This plate is the backbone of a dispenser's travelling head, 300 a year. Keep it light. Datum: rear plane y = 0 with y forward, head's middle x = 0, z = 0 midway between its two supports.

Behind it:
- Two arms with M5 threads at (±38.5, ±63), a 6 mm pin at (15, -63) and a 6 mm diamond pin at (15, 63).
- A NEMA 23 motor at (15, 119), bearing on y = 0. Its pulley, 24 across, passes forward.
- A belt idler at (15, -46), held by an M5 screw that must slide 7 up and 3 down. Its jack needs M3 threads at (7.5, -25) and (22.5, -25).

In front:
- A 15 mm ball rail, 186 long, centred at (-17, 17), its underside at y = 11, with M3 screws every 40.
- Two end stops at z = 117 and -83: M4 screws from behind at x = -37 and -21, an M4 thread at x = 39.5, bearing there on y = 8.

A hood, 90 wide inside, spans z = -95 to 154 and is screwed to both of the plate's edges with M3, at y = 4 and z = -90, -11 and 54. A sensor lead crosses the left edge at z = 98.5. The tool's 50 N acts at y = 95.

Motor, idler, rail and stops must stay true to one another, so they all sit on one plate, milled from 6061-T6 and anodised. It is 90 wide to fill the hood, and 243 long.

The rail needs its seat at 11, while the belt side needs only 8. I therefore step the plate: 11 thick under the rail, 8 elsewhere, which saves weight on the moving head. A rib 2 high runs along the rail's left edge, so the rail is pushed against it and not aligned by eye.

The tool's moment is 50 N x 95 mm = 4,750 N mm. Even counted as only 75 wide and 8 thick, the section has 800 mm³, which gives 6 MPa. Stiffness and thread depth set the thickness, not strength.

The motor centres in a 38.2 bore, 2 deep, and its pulley passes through a 27 mm hole. The idler's slot is 15.5 x 5.5. Two reamed holes locate the plate on its arms. A half-round notch in the left edge lets the sensor's lead be laid in from the side.

The model, in build123d:

```python
"""Z plate."""

from functools import cache
from build123d import *

PITCH = {3: 0.5, 4: 0.7, 5: 0.8, 6: 1, 8: 1.25}
TAP_DRILL = {3: 2.5, 4: 3.3, 5: 4.2, 6: 5, 8: 6.8}
CLEARANCE = {3: 3.4, 4: 4.5, 5: 5.5, 6: 6.6, 8: 9}
LEAD_IN = 0.5
BRIDGE_TOP_Z = 465
BEAM_H = 108
BEAM_Z = BRIDGE_TOP_Z - BEAM_H / 2
BEAM_FRONT_S = 16
MOTOR_HOLES = 47.14
PILOT_BORE = 38.2
WEB_S = 8
SLIDE_S = 27
HUB_S = 2
PULLEY_HOLE, IDLER_SLOT_US = 27, (-7, 3)  # slid to the near end, the idler frees 14 of belt; 9 lift it over a flange
JACK_U = -21
JACK_SCREW_V = 7.5
BUFFER_L = 15
OVERRUN = 2  # from each end of the working travel to its buffer
MGN15 = dict(w=15, h=10, pitch=40, block=(42, 32, 16), under=4, holes=(20, 25), thread=4)  # MGN15C
SHOULDER_H = 2
HEAD_X = -6.5
HEAD_W = 90
ARM_V = 63
ARM_SCREW_X = 38.5
ARM_DOWEL_D = 6
HOOD_SCREW_ZS = (321, 400, 465)
Z_DOWN, Z_UP, SHORT_SPAN = 53, 27, 165
Z_DRIVE_X, Z_DRIVE_Y, Z_DRIVE_Z = 15, 130, 447.5  # x from the head's middle
Z_PLATE_ZS = (317, 560)
Z_RAIL_V = -32
Z_RAIL_L = 186
Z_STEP_V = -14
SLIDER_L = 74
Z_END = (Z_DOWN + Z_UP) / 2 + OVERRUN + SLIDER_L / 2 + BUFFER_L
Z_STOP_T = 12
Z_STOP_BOLT_VS = (-52, -36)
Z_STOP_LEG_V = 19
SLIDE_TOP_Z = 478
Z_LEAD_U = -62
Z_LEAD_NOTCH = 20
UP = (0, 0, 1)
DOWN = (0, 0, -1)
RIGHT = (1, 0, 0)
FRONT = (0, -1, 0)
BACK = (0, 1, 0)
SIDES = (-1, 1)


def facing(point, way, across=None):
    """A place whose z points along way."""
    return Plane(origin=point, z_dir=way, x_dir=across or (UP if way[0] else RIGHT)).location


def grid(du, dv, u=0, v=0):
    return [(u + i * du / 2, v + j * dv / 2) for i in SIDES for j in SIDES]


def rail_holes(kind, length):
    count = int((length - 10) // kind["pitch"]) + 1
    return [(k - (count - 1) / 2) * kind["pitch"] for k in range(count)]


def seat(kind):
    """The level of a rail's underside."""
    return SLIDE_S - kind["block"][2]


Z_AXIS = facing((HEAD_X + Z_DRIVE_X, Z_DRIVE_Y, Z_DRIVE_Z), FRONT, DOWN)
SLIDER_U = Z_DRIVE_Z - SLIDE_TOP_Z + SLIDER_L / 2
Z_RAIL_U = SLIDER_U + (Z_DOWN - Z_UP) / 2


def slab(xs, ys, zs, mode=Mode.ADD):
    with Locations((sum(xs) / 2, sum(ys) / 2, sum(zs) / 2)):
        Box(abs(xs[1] - xs[0]), abs(ys[1] - ys[0]), abs(zs[1] - zs[0]), mode=mode)


def rod(places, d, zs, mode=Mode.ADD):
    """A cylinder between two levels of each place."""
    with Locations(*places), Locations((0, 0, sum(zs) / 2)):
        Cylinder(d / 2, abs(zs[1] - zs[0]), mode=mode)


def drilled(places, d, depth):
    rod(places, d, (-depth, 0), Mode.SUBTRACT)


def tapped(places, size, depth):
    """A blind thread, with its core hole three pitches deeper."""
    drilled(places, size, depth)
    drilled(places, TAP_DRILL[size], depth + 3 * PITCH[size])


def sunk(places, d, mouth):
    """A 90 degree countersink on a hole."""
    with Locations(*places):
        Cone(d / 2, mouth / 2, (mouth - d) / 2, align=(Align.CENTER, Align.CENTER, Align.MAX), mode=Mode.SUBTRACT)


def reamed(places, d, depth):
    drilled(places, d, depth)
    sunk(places, d, d + 2 * LEAD_IN)


def outline(corners, radii=0):
    """A polygon; radii is one for all corners, or {corner's number: radius}."""
    with BuildSketch() as sketch:
        Polygon(*corners, align=None)
        for k, r in (radii if isinstance(radii, dict) else dict.fromkeys(range(len(corners)), radii)).items():
            if r:
                fillet(sketch.vertices().sort_by_distance((*corners[k], 0))[0], r)
    return sketch.sketch


def along_x(sketch, xs, mode=Mode.ADD):
    """Extrudes a sketch of (y, z)."""
    extrude(Plane.YZ.offset(xs[0]) * sketch, xs[1] - xs[0], dir=RIGHT, mode=mode)


def slots(places, length, width, angle=0):
    with BuildSketch() as sketch:
        with Locations(*places):
            SlotOverall(length, width, rotation=angle)
    return sketch.sketch


def drive_seats(axis, span, thread, jack=True):
    """The motor's pilot and threads, the idler's slot and the jack's threads, from the back of an axis' plate."""
    motor, idler, (near, far) = axis * Pos(-span / 2, 0), axis * Pos(span / 2, 0), IDLER_SLOT_US
    reamed([motor * facing((0, 0, 0), DOWN)], PILOT_BORE, HUB_S)
    rod([motor], PULLEY_HOLE, (0, BEAM_FRONT_S), Mode.SUBTRACT)
    tapped([motor * facing((u, v, 0), DOWN) for u, v in grid(MOTOR_HOLES, MOTOR_HOLES)], 4, thread)
    extrude(idler * slots([((near + far) / 2, 0)], far - near + CLEARANCE[5], CLEARANCE[5]), WEB_S, both=True, mode=Mode.SUBTRACT)
    if jack:
        drilled([idler * Pos(JACK_U, side * JACK_SCREW_V, WEB_S) for side in SIDES], 3, WEB_S)


ARM_SCREWS = [(HEAD_X + i * ARM_SCREW_X, BEAM_Z + j * ARM_V) for i in SIDES for j in SIDES]
ARM_DOWELS = [(HEAD_X + Z_DRIVE_X, BEAM_Z + side * ARM_V) for side in SIDES]
Z_STOP_US = [Z_RAIL_U + side * (Z_END + Z_STOP_T / 2) for side in SIDES]
HEAD_VS = (-HEAD_W / 2 - Z_DRIVE_X, HEAD_W / 2 - Z_DRIVE_X)
HOOD_SCREW_S, Z_STOP_SCREW_V = WEB_S / 2, (Z_STOP_LEG_V + HEAD_VS[1]) / 2


@cache
def make_z_plate():
    """Backbone of the head. Here x points down, y to the right and z forward; the origin is the brief's x = 15, y = 0, z = 36.5."""
    home, us, top = Z_AXIS.inverse(), [Z_DRIVE_Z - z for z in reversed(Z_PLATE_ZS)], seat(MGN15)
    shoulder = Z_RAIL_V - MGN15["w"] / 2
    with BuildPart() as plate:
        along_x(outline([(HEAD_VS[0], 0), (HEAD_VS[1], 0), (HEAD_VS[1], WEB_S), (Z_STEP_V, WEB_S), (Z_STEP_V, top), (HEAD_VS[0], top)]), us)
        slab((Z_RAIL_U - Z_RAIL_L / 2, Z_RAIL_U + Z_RAIL_L / 2), (shoulder - 5, shoulder), (top, top + SHOULDER_H))
        drive_seats(Location(), SHORT_SPAN, top)
        drilled([(Z_RAIL_U + u, Z_RAIL_V, top) for u in rail_holes(MGN15, Z_RAIL_L)], 3, top)
        drilled([(u, v, top) for u in Z_STOP_US for v in Z_STOP_BOLT_VS], CLEARANCE[4], top)
        drilled([(u, Z_STOP_SCREW_V, WEB_S) for u in Z_STOP_US], 4, WEB_S)
        drilled([(Z_LEAD_U, HEAD_VS[0], top)], Z_LEAD_NOTCH, top)  # the sensor's lead is laid in from the side
        drilled([home * facing((x, Z_DRIVE_Y, z), BACK) for x, z in ARM_SCREWS], CLEARANCE[5], top)
        reamed([home * facing((x, Z_DRIVE_Y, z), BACK) for x, z in ARM_DOWELS], ARM_DOWEL_D, WEB_S)
        for side in SIDES:
            tapped([home * facing((HEAD_X + side * HEAD_W / 2, Z_DRIVE_Y - HOOD_SCREW_S, z), (side, 0, 0)) for z in HOOD_SCREW_ZS], 3, 6)
    return plate.part


result = make_z_plate()
```
